The rear of a small finger switch needs closing. Its ABS housing ends at x = -17 in a face 10.6 mm wide and 10.6 mm high, with x pointing forward. The opening is 6 mm square, centred on an axis 6 mm above the sole. A flange 1.5 mm thick runs on rearward along the sole and must stay free, with stitch holes at x = -24, 3.5 mm to each side.

Four jobs: seat a spring of 3.5 mm diameter at x = -20.2; stop a 5.6 mm collar at x = -16 when the plunger is pushed right in; cover two solder tags that reach x = -20, 3.1 to 3.4 mm off the axis, each with a 0.8 mm wire on its outside; and lead both wires out as one flat lead, 1.7 x 0.8 mm, that may be tugged. The switch is tested before it is closed for good. 100,000 a year.

All four jobs lie along one axis, so a single core can form them, and the cap is moulded in ABS like a small cup. ABS also takes solvent, which glues it to an ABS housing after the test.

The block is 10.6 mm wide, 8.9 mm high and 5.5 mm long, and clears the flange by 0.05 mm. Two jaws enter the opening by 1 mm, and their ends stop the collar at x = -16.

Between them a 3.9 mm bore seats the spring on a floor at x = -20.2. The same floor lies 0.2 mm behind the tags and backs them. Pockets beside the bore reach 4.3 mm from the axis, enough for strip and wire.

A flat funnel gathers the wires into a slot of 2.0 x 1.1 mm through a round nose. Hot-melt in the funnel anchors the lead, so a tug does not reach the solder. The nose stays clear of the stitch holes.

CAD program (CadQuery, mm):

```python
"""Sensor cap. Its two jaws enter the chamber and stop the collar."""

import math
import cadquery as cq

DRAFT = 1
TAPER = math.tan(math.radians(DRAFT))
SENSOR_W = 10.6
SENSOR_REAR = -17
SENSOR_FRONT = -3.5
STEM_H = 6
STEM_TRAVEL = 4.2
OVERTRAVEL = 3
CHAMBER, CHAMBER_R, SENSOR_WALL = 5.8, 1.5, 1.5
CAP_L = 5.5
CAP_WALL = 1
TAG_L = 3
COLLAR_L = 3.2
CUP_D = 3.9
STRIP_T = 0.3
LEAD_D = 1.7
GROMMET_D = 4.8
GROMMET_L = 2.5


def turned(points, y=0, z=0):
    """A solid of revolution along x through (x, radius)."""
    profile = [(points[0][0], 0), *points, (points[-1][0], 0)]
    return cq.Workplane("XY", origin=(0, y, z)).polyline(profile).close().revolve(360, (0, 0), (1, 0))


def rounded(width, height, radius):
    """A rectangle with rounded corners."""
    return cq.Sketch().rect(width, height).vertices().fillet(radius).reset()


def lofted(rows, ruled=False):
    """A loft along x, about the stem's axis, through (x, width, height, radius)."""
    sections = [rounded(wide, high, r).moved(cq.Location((0, 0, x))) for x, wide, high, r in rows]
    return cq.Workplane("YZ", origin=(0, 0, STEM_H)).placeSketch(*sections).loft(ruled=ruled)


def drafted_block(x0, x1, width, height, radius, taper=TAPER):
    """A rounded block that has these sizes at x0 and narrows toward x1."""
    less = abs(x1 - x0) * taper
    return lofted([(x0, width, height, radius), (x1, width - 2 * less, height - 2 * less, radius - less)])


CHAMBER_FRONT = SENSOR_FRONT - SENSOR_WALL
BRIDGE_X = CHAMBER_FRONT - 2 * STRIP_T - STEM_TRAVEL  # the rear face of the plunger's brass contact ring, which lies on the collar
CAP_FLOOR, CAP_REAR = SENSOR_REAR - TAG_L - 0.2, SENSOR_REAR - CAP_L  # the floor seats the spring, and backs the tags
CAP_PLUG = BRIDGE_X - COLLAR_L - OVERTRAVEL - SENSOR_REAR


def cap_room():
    """What the core forms in the cap: the spring's bore, a pocket for each tag with its solder joint, and the flat way for the two wires."""
    width = SENSOR_W - 2 * CAP_WALL
    rows = [
        (CAP_REAR - GROMMET_L, LEAD_D + 0.3, 1.1, 0.5),
        (CAP_REAR, LEAD_D + 1.7, 1.15, 0.5),
        (CAP_FLOOR, width - 0.2, 1.2, 0.5),
        (SENSOR_REAR + CAP_PLUG, width - 0.1, 1.3, 0.5),
    ]
    funnel = lofted(rows, ruled=True)
    pockets = rounded(width, CHAMBER, 0.5).rect(CHAMBER + 0.05, CHAMBER, mode="s")
    return (
        cq.Workplane("YZ", origin=(SENSOR_REAR, 0, STEM_H))
        .placeSketch(pockets)
        .extrude(CAP_FLOOR - SENSOR_REAR, taper=DRAFT / 2)
        .union(funnel)
        .union(turned([(CAP_FLOOR, CUP_D / 2), (SENSOR_REAR + CAP_PLUG, CUP_D / 2 + 0.05)], z=STEM_H))
    )


room = cap_room()
block = drafted_block(SENSOR_REAR, CAP_REAR, SENSOR_W, 2 * (STEM_H - SENSOR_WALL) - 0.1, 1.2)
plug = (
    cq.Workplane("YZ", origin=(SENSOR_REAR, 0, STEM_H))
    .placeSketch(rounded(CHAMBER + 0.05, CHAMBER + 0.05, CHAMBER_R))
    .extrude(CAP_PLUG)
)
cap = (
    block.union(plug)
    .union(turned([(CAP_REAR, GROMMET_D / 2), (CAP_REAR - GROMMET_L, GROMMET_D / 2 - 0.5)], z=STEM_H))
    .cut(room)
)

result = cap
```
